Panels, trays and a keyboard shelf of a 19-inch rack are screwed to an upright at the front left. Datum: z from the frame's lower rail, x from the post's right face, y from the panels' backs.

The upper rail's underside is at z 1648. Panels need M6 threads at x 9, z 40.1, 97.3, 173.5, 230.6, 306.8, 408.4, 484.6, 586.2, 662.4, 764, 929.1, 986.3, 1062.4, 1119.6, 1195.8, 1253, 1313.3, 1430.8 and 1564.1. Trays and slide bearers lie flat against the plane x 16 and need M5 threads at y 19.5, z 361, 854, 873 and 1007.8. The post has a slot at y 19.5 that takes M6 nuts.

With the 23 kg generator and a loaded shelf pulled out, the upright's share is an estimated 250 N downward. Indoors, dry; 12 a year.

The upright fills the 16 mm between post and trays, so a flat bar of 30 x 16 mm does the job without spacers. I saw it from 6061-T6 to 1646 mm, drill and tap it, and have it anodised. That length leaves 2 mm of play under the upper rail; at the full 1648 mm, a bar sawn slightly long wouldn't go in. It stands on the lower rail. At a counterbore 344 mm² are left, where the 250 N give 0.7 MPa. The screws into the post then only hold it upright.

There are three of those, in the line of the post's slot. Their heads sink into counterbores 11 mm wide and 7 deep, because the trays lie flat on that face.

The 19 panel threads are 12 mm deep, twice their diameter, and stop 7.5 mm short of the side threads' line. They sit 9 mm from the post, where the panels' holes are, which leaves 4 mm of metal on the tray side. The four M5 threads for trays and bearers enter from the side, behind the panel threads.

The part in OpenSCAD (millimetres):

```openscad
// Left rack bar. The origin is the middle of its foot, at x 8, y 15, z 0 from the brief's datum.
// Places in the product count from the floor under the frame's front left corner; the datum lies at [995, 3, 192] there.

$fn = 96;
eps = 0.01;

CLEAR_6 = 6.6;
SHEET = 1.5;
HEIGHT = 1885;
CELL = 45;
HALF = CELL / 2;
BENCH_W = 950;
SILL_Z = 192;
UNIT = 44.45;
RACK_Z = 194;
RACK_X = 1236.5;
PANEL_T = 3;
HOLE_SPAN = 465;
RACK = [  // first unit, units, heights of the screws from the middle
    [0, 6, [-95.25, -38.1, 38.1, 95.25]],    // 6U
    [6, 8, [-139.7, -38.1, 38.1, 139.7]],    // 8U
    [14, 4, [-50.8, 50.8]],                  // 4U
    [20, 3, [-28.6, 28.6]],                  // instruments
    [23, 3, [-28.6, 28.6]],                  // generator
    [26, 3, [-28.6, 28.6]],                  // 3U
    [29, 8, [-155.6, -38.1, 95.25]],         // monitor
];
BAR_W = 16;
BAR_D = 30;
TOP_PLAY = 2;  // under the upper rail, so that a bar sawn slightly long still goes in
BAY_W = 451;
FRONT_BAR_Y = PANEL_T + BAR_D / 2;
BAR_NUTS = [328, 1085, 1690];  // heights
RACK_TRAYS = [RACK_Z + 23 * UNIT + 0.4, 570];  // heights
SLIDE_Z = 1017;
BEARER_T = 3;

foot = [BENCH_W + CELL + BAR_W / 2, FRONT_BAR_Y, SILL_Z];
top = HEIGHT - CELL - TOP_PLAY;

// Holes start at a point in the product.
module drill_from_front(point, d, depth)
    translate(point - foot) rotate([-90, 0, 0]) cylinder(d = d, h = depth);

module drill_from_right(point, d, depth)
    translate(point - foot) rotate([0, -90, 0]) cylinder(d = d, h = depth);

difference() {
    translate([-BAR_W / 2, -BAR_D / 2, 0])
        cube([BAR_W, BAR_D, top - SILL_Z]);

    // rack screws
    for (bay = RACK, row = bay[2])
        drill_from_front([RACK_X - HOLE_SPAN / 2, 0, RACK_Z + (bay[0] + bay[1] / 2) * UNIT + row], 6, 15);

    // rack tray screws
    for (z = RACK_TRAYS)
        drill_from_right([RACK_X - BAY_W / 2 + SHEET, HALF, z - 17], 5, 13);

    // bearer screws
    for (z = [29, 48])
        drill_from_right([RACK_X - BAY_W / 2 + BEARER_T, HALF, SLIDE_Z + z], 5, 13);

    // bar screws, with their heads sunk
    for (z = BAR_NUTS) {
        head = [BENCH_W + CELL + BAR_W + eps, HALF, z];
        drill_from_right(head, CLEAR_6, BAR_W + 2 * eps);
        drill_from_right(head, 11, 7 + eps);
    }
}
```
